Customers bolt their grippers to this part, the last one on a robot arm. It has to offer the standard face ISO 9409-1-50-4-M6: Ø63, four M6 on Ø50, a Ø31.5 recess and a Ø6 dowel hole.

Take the gear's output face as zero. That output is Ø49 and has eight M3 threads on Ø43. The tool face must stand at +11. Round the gear is a fixed nose with a Ø70 bore that ends at −3. In the bore, the gear's own screws have their heads up to −4.5 and need covering from swarf. At 90° from the dowel hole, a Ø3 flute in the nose's edge marks the axis's zero, and the part needs its mate.

The drive turns the part with up to 16 N m. A crash puts 300 N on the tool in any direction. Tools are changed often, in coolant, and the gear's grease must stay in. Yearly need: 300.

With only 11 mm of height and tools changed often, the threads decide the material: C45 steel, nickel plated against coolant. The part is turned and parted from bar, then drilled, tapped and reamed, and the flute of its zero mark is milled.

The M6 threads are 7.5 mm deep and blind, and their holes stop 1.5 mm short of the gear's side, so no grease gets out. They need a flat-bottomed drill: a common one has a point 1.5 mm long, which would leave only 0.3 mm of wall. The Ø31.5 recess is 6.5 mm deep and leaves a 4.5 mm floor, which closes the gear.

A Ø49 recess in the back centres the part on the gear. Eight M3 screws pass through from the tool face, with their heads sunk 5 mm. Flange sealant on the gear's output face keeps the grease out of their holes. At 16 N m each carries 16 / (8 × 0.0215) = 93 N, which friction holds.

Behind the Ø63 body a Ø69 brim turns inside the nose with 0.5 mm of gap. It covers the gear's screws and clears their heads by 0.5 mm.

The model, in FreeCAD:

```python
"""Tool flange. z = 0 is the wrist centre; the gear's output face lies at z = 94."""

import math
import FreeCAD as App
import Part
from FreeCAD import Vector

WRIST = 105  # wrist centre to tool face
LEAD = 0.5  # lead-in chamfer
BREAK = 0.3
SEAM = 1  # between links that turn on each other
PITCH = {2.5: 0.45, 3: 0.5, 4: 0.7, 5: 0.8, 6: 1, 8: 1.25, 10: 1.5, 20: 1.5}
CLEARANCE = {2.5: 2.9, 3: 3.4, 4: 4.5, 5: 5.5, 6: 6.6, 8: 9}
COUNTERBORE = {2.5: 5, 3: 6, 4: 8, 5: 10, 6: 11, 8: 14}
MARK_D = 3  # zero marks: with an axis at 0, one pin lies in the flutes on both sides of its seam


def polar(radius, angle):
    return radius * math.cos(math.radians(angle)), radius * math.sin(math.radians(angle))


def ring(circle, count, phase=0):
    return [polar(circle / 2, phase + 360 * k / count) for k in range(count)]


# The reducer: its diameter, and its output with the screws in it
FLAT_14_D = 70
FLAT_14_M = 3
FLAT_14_OUT_D, FLAT_14_OUT_CIRCLE, FLAT_14_OUT_SCREWS = 49, 43, 8

NOSE_TOP = 91
TOOL_D, TOOL_PLATE, TOOL_BRIM = 63, 11, 1  # its brim shuts the nose over the reducer's screws
FLANGE_OUT_Z = WRIST - TOOL_PLATE
TOOL_CIRCLE, TOOL_PILOT, TOOL_PILOT_DEPTH = 50, 31.5, 6.5


def turned(outside, inside):
    """Revolves a piece from its two contours, each from the low end to the high one."""
    points = [Vector(d / 2, 0, height) for d, height in [*outside, *inside[::-1]]]
    profile = Part.Face(Part.makePolygon(points + points[:1]))
    return profile.revolve(Vector(0, 0, 0), Vector(0, 0, 1), 360)


def holes(z, spots, d, depth, lead=0):
    """Cutters for like holes, down from z; `lead` is a chamfer at the mouth."""
    cutters = []
    for x, y in spots:
        cutters.append(Part.makeCylinder(d / 2, depth, Vector(x, y, z - depth)))
        if lead:
            cutters.append(Part.makeCone(d / 2, d / 2 + lead, lead, Vector(x, y, z - lead)))
    return cutters


def tool_flange_contours():
    low, floor, brim = NOSE_TOP - TOOL_BRIM, WRIST - TOOL_PILOT_DEPTH, FLAT_14_D - SEAM
    outside = [
        (brim - 2 * BREAK, low),
        (brim, low + BREAK),
        (brim, NOSE_TOP - BREAK),
        (brim - 2 * BREAK, NOSE_TOP),
        (TOOL_D, NOSE_TOP),
        (TOOL_D, WRIST - LEAD),
        (TOOL_D - 2 * LEAD, WRIST),
    ]
    inside = [
        (FLAT_14_OUT_D + 2 * BREAK, low),
        (FLAT_14_OUT_D, low + BREAK),
        (FLAT_14_OUT_D, FLANGE_OUT_Z),
        (0, FLANGE_OUT_Z),
        (0, floor),
        (TOOL_PILOT, floor),
        (TOOL_PILOT, WRIST - LEAD),
        (TOOL_PILOT + 2 * LEAD, WRIST),
    ]
    return outside, inside


piece = turned(*tool_flange_contours())

# Counterbored holes for the screws into the reducer's output
out_spots = ring(FLAT_14_OUT_CIRCLE, FLAT_14_OUT_SCREWS, 180 / FLAT_14_OUT_SCREWS)
piece = piece.cut(holes(WRIST, out_spots, CLEARANCE[FLAT_14_M], TOOL_PLATE))
piece = piece.cut(holes(WRIST, out_spots, COUNTERBORE[FLAT_14_M], 5, BREAK))

# Threads for the tool, each with its tap drill below
tool_spots = ring(TOOL_CIRCLE, 4, 45)
piece = piece.cut(holes(WRIST, tool_spots, 6, 7.5, BREAK))
piece = piece.cut(holes(WRIST, tool_spots, 6 - PITCH[6], 7.5 + 2 * PITCH[6]))

# Reamed dowel hole
piece = piece.cut(holes(WRIST, [(TOOL_CIRCLE / 2, 0)], 6, 7, BREAK))

# Zero mark in the brim
piece = piece.cut(holes(NOSE_TOP, [polar((FLAT_14_D - SEAM / 2) / 2, 90)], MARK_D, TOOL_BRIM))

result = piece
Part.show(result)
```
